A gas flow controller's electronics need an enclosure that lifts off for service. Origin: centre of the base's top face, 76.2 (x) by 38.1 mm (y); z up.

- A chassis closes the side at y = -19.05. Its end flanges have outer faces at x = ±37.14, each with an M3 thread at y = -8.5, z = 6.2. Its top is at z = 105.
- Parts inside reach y = 16.5. Stay within y = 21, half the pitch between units.
- 15-pin D plug, pointing up: centre (-14.5, 2.8), shell 26.2 x 9.3 mm, flange top at z = 105.24, 4-40 jack posts 33.3 mm apart.
- Screwdriver access from above to four trimmers at y = -1.45, x = 9.5, 16.7, 23.9 and 31.1.
- Access for 2 mm probes to three jacks behind the -x end: y = -8.5, z = 62.2, 78.8 and 98.6.
- Fitted from above, over the wired unit.
- The rest weighs about 1.29 kg; the limit is 1.6 kg.
- 1,000 a year.

One piece of 0.76 mm 304 sheet, laser cut and folded three times, makes the broad side, both ends and the top. It needs no dedicated tool. About 17,800 mm² of sheet weighs 17.8 x 0.76 x 8 = 108 g. Walls of 2.5 mm would weigh about 355 g and break the mass limit.

The ends stand 0.2 mm clear of the chassis flanges, so the cover slides down over them. The top lies between the ends with 0.2 mm at each side, and no corner is welded. Reliefs of 2.2 mm where the folds meet let the sheet bend without tearing.

The top's underside is at 105.24 mm, on the plug's flange, where the jack posts clamp it. One M3 screw at each end holds the bottom.

The plug's opening clears the shell by at least 0.4 mm all round. Trimmer holes are 4 mm. Jack holes are 5.1 mm, which leaves a 2 mm probe about 1.5 mm a side to find its jack.

CAD program (FreeCAD, mm):

```python
"""Cover."""

import math

import FreeCAD as App
import Part
from FreeCAD import Vector

LENGTH, WIDTH, BASE_H, HEIGHT = 76.2, 38.1, 34, 140
PLAY = 0.2
BOARD_T = 1.6
CASE_H = HEIGHT - BASE_H
COVER_T = 0.76
END_GAP, END_SHORT, END_R, CORNER_RELIEF = 1, 1.6, 2, 2.2
JACK_Y, JACK_ZS, JACK_HOLE, CASE_SCREW_Z, M3_HOLE = -8.5, (98.6, 78.8, 62.2), 5.1, 6.2, 3.4
STANDOFF_L = 14
DSUB_X = -14.5
DSUB_POSTS = 33.3
DSUB_FLANGE = (39.2, 12.5, 0.4)
DSUB_SHELL = (26.2, 9.3)
POST_HOLE = 3.2
BOARD_Y = STANDOFF_L - WIDTH / 2
DSUB_Y = BOARD_Y + BOARD_T + DSUB_FLANGE[1] / 2
TRIMMER_XS, TRIMMER_Y, TRIMMER_HOLE = [9.5 + 7.2 * i for i in range(4)], BOARD_Y + BOARD_T + 2, 4


def d_shape(width, height, depth):
    """A D-sub outline, wide side to -y, standing on z = 0."""
    low = (width + 1) / 2
    high = low - height / math.tan(math.radians(80))
    points = [
        Vector(-low, -height / 2, 0),
        Vector(low, -height / 2, 0),
        Vector(high, height / 2, 0),
        Vector(-high, height / 2, 0),
    ]
    block = Part.Face(Part.makePolygon(points + points[:1])).extrude(Vector(0, 0, depth))
    corners = [e for e in block.Edges if e.BoundBox.ZLength > depth / 2]
    return block.makeFillet(2.5, corners)


def channel(half, depth, t, height):
    """A U of sheet, bent at one thickness, with its back on y = 0 and open to +y."""
    blocks = []
    for inset in (0, t):
        block = Part.makeBox(2 * (half - inset), depth - inset, height, Vector(inset - half, inset, 0))
        bends = [e for e in block.Edges if e.BoundBox.ZLength > height / 2 and e.CenterOfMass.y < depth / 2]
        blocks.append(block.makeFillet(2 * t - inset, bends))
    return blocks[0].cut(blocks[1])


def lip(width, reach, t):
    """A bend of one thickness and the flat beyond it, from a wall whose outside is y = 0, lying on z = 0."""
    def point(y, z):
        return Vector(-width / 2, y, z)

    outer = 2 * t - 2 * t * math.sqrt(0.5)
    inner = 2 * t - t * math.sqrt(0.5)
    edges = [
        Part.Arc(point(0, 2 * t), point(outer, outer), point(2 * t, 0)).toShape(),
        Part.LineSegment(point(2 * t, 0), point(reach, 0)).toShape(),
        Part.LineSegment(point(reach, 0), point(reach, t)).toShape(),
        Part.LineSegment(point(reach, t), point(2 * t, t)).toShape(),
        Part.Arc(point(2 * t, t), point(inner, inner), point(t, 2 * t)).toShape(),
        Part.LineSegment(point(t, 2 * t), point(0, 2 * t)).toShape(),
    ]
    return Part.Face(Part.Wire(edges)).extrude(Vector(width, 0, 0))


def top_openings(z, depth):
    shell = d_shape(DSUB_SHELL[0] + 1, DSUB_SHELL[1] + 1, depth)
    openings = [shell.rotated(Vector(0, 0, 0), Vector(0, 0, 1), 180).translated(Vector(DSUB_X, DSUB_Y, z))]
    for side in (-1, 1):
        openings.append(Part.makeCylinder(POST_HOLE / 2, depth, Vector(DSUB_X + side * DSUB_POSTS / 2, DSUB_Y, z)))
    for x in TRIMMER_XS:
        openings.append(Part.makeCylinder(TRIMMER_HOLE / 2, depth, Vector(x, TRIMMER_Y, z)))
    return openings


t = COVER_T

# Back and sides, with the free lower corners of the sides rounded
cover = channel(LENGTH / 2, WIDTH - END_SHORT, t, CASE_H - END_GAP)
cover = cover.rotated(Vector(0, 0, 0), Vector(0, 0, 1), 180).translated(Vector(0, WIDTH / 2, END_GAP))
ends = [
    e for e in cover.Edges
    if e.CenterOfMass.y < END_SHORT - WIDTH / 2 + 0.01 and e.CenterOfMass.z < END_GAP + 0.01
]
cover = cover.makeFillet(END_R, ends)
tab = Part.makeBox(LENGTH - 2 * CORNER_RELIEF, t, END_GAP, Vector(CORNER_RELIEF - LENGTH / 2, WIDTH / 2 - t, 0))

# Top, bent over from the back, with relief at the corners
bend_room = Part.makeBox(
    LENGTH - 4 * t, 2 * t, 2 * t, Vector(2 * t - LENGTH / 2, WIDTH / 2 - t, CASE_H - 2 * t)
)
reliefs = [
    Part.makeBox(
        2 * CORNER_RELIEF, 2 * CORNER_RELIEF, 2 * CORNER_RELIEF,
        Vector(side * LENGTH / 2 - CORNER_RELIEF, WIDTH / 2 - CORNER_RELIEF, CASE_H - CORNER_RELIEF),
    )
    for side in (-1, 1)
]
top = lip(LENGTH - 2 * (t + PLAY), WIDTH, t)
top = top.rotated(Vector(0, 0, 0), Vector(1, 0, 0), 180).translated(Vector(0, WIDTH / 2, CASE_H))
top = top.cut(reliefs + top_openings(CASE_H - t, t))
cover = cover.cut([bend_room] + reliefs).fuse([tab, top]).removeSplitter()

# Case screws through both sides, jacks through one
holes = [Part.makeCylinder(M3_HOLE / 2, 2 * LENGTH, Vector(-LENGTH, JACK_Y, CASE_SCREW_Z), Vector(1, 0, 0))]
for z in JACK_ZS:
    holes.append(Part.makeCylinder(JACK_HOLE / 2, t, Vector(-LENGTH / 2, JACK_Y, z), Vector(1, 0, 0)))

result = cover.cut(holes)
Part.show(result)
```
